This housing swings on a 3 mm pin in a 13 mm wide fork and holds the screw drive that raises a drone's leg. Measured down from the pin, it holds a gearmotor of 10 mm diameter from 4 to 28 mm, with a 10 mm plug round the pin above it, and an M3 screw that runs on to 75 mm and carries a bonded nut between two 7 mm washers, a stack 3.4 mm high. A 6 x 7 mm rod must slide without turning, the buffer on its top moving between 65.7 and 35.2 mm, where it stops; landings push 164 N up the screw and must not reach the gearmotor, its leads leave near the pin, and 400 are needed a year.

Round, slotted and rectangular hollows follow each other along one axis, and only 400 are needed a year. Printing in PA12 makes them in one piece, without a split or a mould.

The thrust path comes first. A 2 mm wall lies between the gearmotor and the nut's chamber. The upper washer bears on it around a 3.6 mm hole: 164 N / 28 mm² = 6 MPa. The chamber is 3.7 mm high and open on one side, so nut and washers slide in before the screw.

Below it, a 6.3 x 7.3 mm guide keeps the rod from turning, with 0.3 mm of play for a printed surface. Its roof, 35.2 mm below the pin, is the buffer's stop. The guide runs to 76 mm, so the lowered rod stays inside.

The head is 12.6 mm wide for the 13 mm fork. Its bore is 10.3 mm for motor and plug, the pin hole is 3.3 mm, and a 2.6 mm hole lets out the leads.

CAD program (CadQuery, mm):

```python
"""Retract case. Hangs from its pivot along -z."""

import math
import cadquery as cq

PIN_PRINTED = 3.3
LEG_PIVOT, LEG_SPLAY, LEG_LIFT = (79, 202), 16, 70
COLLAR_AT = 110
COLLAR_EYE = 16.5
DRIVE_PIVOT = (101, 218)
CASE_W, CASE_HEAD, CASE_SHOULDER, CASE_L = 12.6, 4, 28, 76
GEARMOTOR_D = 10
CASE_LEAD = (2.6, -1.5)
THRUST_WALL = 2
THRUST_ROOM = (7.4, 3.7)
THRUST_Z = CASE_SHOULDER + THRUST_WALL
ROD_L = 51.5
ROD_W = 7
ROD_T = 6
ROD_WAY = 3.6
ROD_PLAY = 0.3
NUT_FLANGE = (5.8, 1)
BUFFER = (5.8, 3.5, 1.5)
LEG_PLANE = cq.Location((LEG_PIVOT[0], 0, LEG_PIVOT[1]), (0, 1, 0), -LEG_SPLAY)
LEG_RAISED = LEG_PLANE * cq.Location((0, 0, 0), (0, 1, 0), -LEG_LIFT)
EYE = cq.Location((COLLAR_EYE, 0, -COLLAR_AT))
EYE_DOWN = cq.Vector((LEG_PLANE * EYE).toTuple()[0])
EYE_UP = cq.Vector((LEG_RAISED * EYE).toTuple()[0])
DRIVE_TOP = cq.Vector(DRIVE_PIVOT[0], 0, DRIVE_PIVOT[1])
DRIVE_L = (EYE_DOWN - DRIVE_TOP).Length
STROKE = math.floor(100 * (DRIVE_L - (EYE_UP - DRIVE_TOP).Length)) / 100
ROD_STOP = DRIVE_L - ROD_L - NUT_FLANGE[1] - BUFFER[2] - STROKE  # the buffer meets the case here when the leg is up


def both_sides(half):
    """A closed outline from its half on +y."""
    return [*half, *[(x, -y) for x, y in reversed(half)]]


def drill(d, z0, z1):
    """An upright hole's tool from z0 to z1."""
    return cq.Workplane("XY", origin=(0, 0, z0)).circle(d / 2).extrude(z1 - z0)


def inset(points, d):
    """A convex anticlockwise outline, moved in by d."""
    moved = []
    for a, b, c in zip(points[-1:] + points[:-1], points, points[1:] + points[:1]):
        u = (cq.Vector(*b) - cq.Vector(*a)).normalized()
        v = (cq.Vector(*c) - cq.Vector(*b)).normalized()
        p = cq.Vector(*b) + cq.Vector(-u.y - v.y, u.x + v.x) * (d / (1 + u.dot(v)))
        moved.append((p.x, p.y))
    return moved


def faceted(points, levels):
    """A solid through one outline at several (z, inset) levels."""
    wires = [cq.Wire.makePolygon([cq.Vector(x, y, z) for x, y in inset(points, d)], close=True) for z, d in levels]
    return cq.Workplane(obj=cq.Solid.makeLoft(wires, True))


guide, (room, height) = (ROD_T + ROD_PLAY, ROD_W + ROD_PLAY), THRUST_ROOM


def octagon(w, h, c):
    return both_sides([(w / 2, h / 2 - c), (w / 2 - c, h / 2), (c - w / 2, h / 2), (-w / 2, h / 2 - c)])


head = faceted(
    octagon(CASE_W, CASE_W, 2.6),
    [(-CASE_SHOULDER - 16, 1.7), (-CASE_SHOULDER - 12, 0), (CASE_HEAD - 1, 0), (CASE_HEAD, 0.3)],
)
sleeve = (
    cq.Workplane("XY", origin=(0, 0, -CASE_L))
    .polyline(octagon(guide[0] + 3, guide[1] + 3, 1))
    .close()
    .extrude(CASE_L - CASE_SHOULDER)
)
thrust_slot = (
    cq.Workplane("XY", origin=(-CASE_W / 2, 0, -THRUST_Z))
    .slot2D(CASE_W + room, room)
    .extrude(-height)
)
lead_hole = cq.Workplane("YZ", origin=(0, 0, CASE_LEAD[1])).circle(CASE_LEAD[0] / 2).extrude(CASE_W)
rod_guide = cq.Workplane("XY", origin=(0, 0, -ROD_STOP)).rect(*guide).extrude(-CASE_L)
pin_hole = cq.Workplane("XZ").circle(PIN_PRINTED / 2).extrude(CASE_W / 2, both=True)

case = (
    head.union(sleeve)
    .cut(drill(GEARMOTOR_D + 0.3, -CASE_SHOULDER, CASE_HEAD))
    .cut(thrust_slot)  # the thrust nut and its washers go in from the leg's side
    .cut(drill(ROD_WAY, -CASE_L, 0))
    .cut(lead_hole)  # the motor's leads
    .cut(rod_guide)
    .cut(pin_hole)
)

result = case
```
